Bolts pass right through a boat's hollow polyethylene pontoons, each inside a metal sleeve. At both faces something must centre the sleeve and carry its side load into the plastic, without play and without metal on the skin.

- Sleeve: 14 mm outside, running right through.
- The moulded hole is 36 mm at the face and narrows evenly to 20 mm at 78 mm depth. Its edge is rounded 6 mm.
- The pontoon's width varies from moulding to moulding; the fit must not depend on it.
- Up to 250 N across one bolt.
- It is pushed in by hand from outside, and a washer or bracket covers it.
- Fresh water, sun, -20 to 60 °C.
- 2,400 a year.

A plug with the hole's own taper seats wherever the hole puts it, so the pontoon's width stops mattering. I make it of EPDM, which stands weather and water and stays elastic in frost.

It is 16 mm long. The first 5 mm or so lie in the rounded edge, which leaves about 10 mm on the true taper. The outside is 1 mm larger in radius than the hole: 38 mm at the face and 34.7 mm at the inner end. That squeeze wedges it in and removes the play. The bore is 14 mm, the sleeve's size.

If one cone took all 250 N, the sleeve would press with 250 / (14 × 16) = 1.1 MPa, which the rubber bears.

At 2,400 a year a simple two-plate mould pays. It parts at the wide face, and the taper lets the cone out. A 1 mm round on the inner end helps it start.

The part in FreeCAD (millimetres):

```python
"""Rubber cone. Carries the sleeve right at the pontoon's face. It is moulded larger than its mouth, and stays wedged there however the pontoon's width scatters."""

import FreeCAD as App
import Part
from FreeCAD import Vector

PONTOON_W = 156
BORE_WAIST = 20
BORE_MOUTH = 36
BORE_TAPER = (BORE_MOUTH - BORE_WAIST) / PONTOON_W
CONE_L, CONE_SQUEEZE = 16, 1  # a rubber cone is wedged into each mouth
SLEEVE_D = 14

mouth = BORE_MOUTH / 2 + CONE_SQUEEZE
base = Vector(0, 0, -CONE_L)
cone = Part.makeCone(mouth - CONE_L * BORE_TAPER, mouth, CONE_L, base)
cone = cone.makeFillet(CONE_SQUEEZE, [e for e in cone.Edges if abs(e.CenterOfMass.z + CONE_L) < 0.01])
cone = cone.cut(Part.makeCylinder(SLEEVE_D / 2, CONE_L, base))

result = cone
Part.show(result)
```
